Please design the tyre for a toy car that runs on dry indoor floors. The car weighs 380 g loaded, and a child's hand can press 27 N on to one wheel.

Datum: wheel centre, with the axle along z. The rim has a seat 41.6 mm across between two lips of 44.4 mm. The lips start at z = ±6.9 and end at ±8.3. Four ribs, 1.6 mm wide and 0.8 mm high, cross the seat at equal angles. The car's side is 10 mm inboard of the wheel centre.

The body hangs 20 mm below the axle and must clear things 5 mm high. At 120 rpm the car must reach 0.3 m/s. Drive torque peaks at 0.075 N m. Keep the diameter under 60 mm. A user must be able to pull the tyre off and on by hand. 40,000 a year.

Clearance asks for at least 50 mm across, and speed for 48 mm. I take 53 mm: the body clears 6.5 mm, and 120 rpm gives 0.33 m/s.

Moulded TPE grips the floor and stretches over the lips, by 44.4/40.8 = 9%. On its seat the 40.8 mm bore stays stretched by 2%, so it sits tight without glue. Stretch alone need not carry the drive: four notches fit the rim's ribs, which share 75/21.2 = 3.5 N at peak torque.

The tread is 16.6 mm wide, flush with the rim, and covers the lips' edges. That leaves 1.7 mm to the car's side. Its crown rises 0.6 mm to the middle.

Two staggered rows of forty grooves, 2.2 mm wide and up to 0.3 mm deep, start 0.7 mm from the middle and run out at the sides. The mould parts on the crown, and each row draws toward its own side.

CAD program (CadQuery, mm):

```python
"""Tyre."""

import cadquery as cq

TYRE_D, TYRE_WIDTH, CROWN = 53, 16.6, 0.6
GROOVES, GROOVE_WIDTH, GROOVE_DEPTH, GROOVE_START = 40, 2.2, 0.3, 0.7
RIM_D = 44.4
RIM_LIP = 1.4
RIM_SEAT, TYRE_STRETCH = 41.6, 0.8  # the tyre's bore is 2% under its seat
RIM_KEYS, RIM_KEY = 4, 1.6  # ribs across the seat, which drive the tyre
CHAMFER = 0.5

half, lip, r = TYRE_WIDTH / 2, TYRE_WIDTH / 2 - RIM_LIP, TYRE_D / 2
seat, shoulder = (RIM_SEAT - TYRE_STRETCH) / 2, r - CROWN

groove = (
    cq.Workplane(cq.Plane((r - GROOVE_DEPTH + 0.15, 0, 0), (-CROWN, 0, half), (half, 0, CROWN)))
    .center(GROOVE_START + half, 0)
    .slot2D(2 * half, GROOVE_WIDTH)
    .extrude(2)
)
other_groove = groove.rotate((0, 0, 0), (1, 0, 0), 180).rotate((0, 0, 0), (0, 0, 1), 180 / GROOVES)

p = (
    cq.Workplane("XZ")
    .polyline([
        (shoulder, half),
        (RIM_D / 2, half),
        (RIM_D / 2, lip),
        (seat + CHAMFER, lip),
        (seat, lip - CHAMFER),
        (seat, -lip + CHAMFER),
        (seat + CHAMFER, -lip),
        (RIM_D / 2, -lip),
        (RIM_D / 2, -half),
        (shoulder, -half),
    ])
    .threePointArc((r, 0), (shoulder, half))
    .close()
    .revolve(360, (0, 0, 0), (0, 1, 0))
)

keys = (
    cq.Workplane("XY")
    .polarArray(RIM_SEAT / 2, 0, 360, RIM_KEYS)
    .rect(RIM_KEY, RIM_KEY)
    .extrude(TYRE_WIDTH / 2, both=True)
)
p = p.cut(keys)

for side in (groove, other_groove):
    tread = cq.Workplane("XY").polarArray(0, 0, 360, GROOVES).eachpoint(lambda loc: side.val().moved(loc))
    p = p.cut(tread)

result = p
```
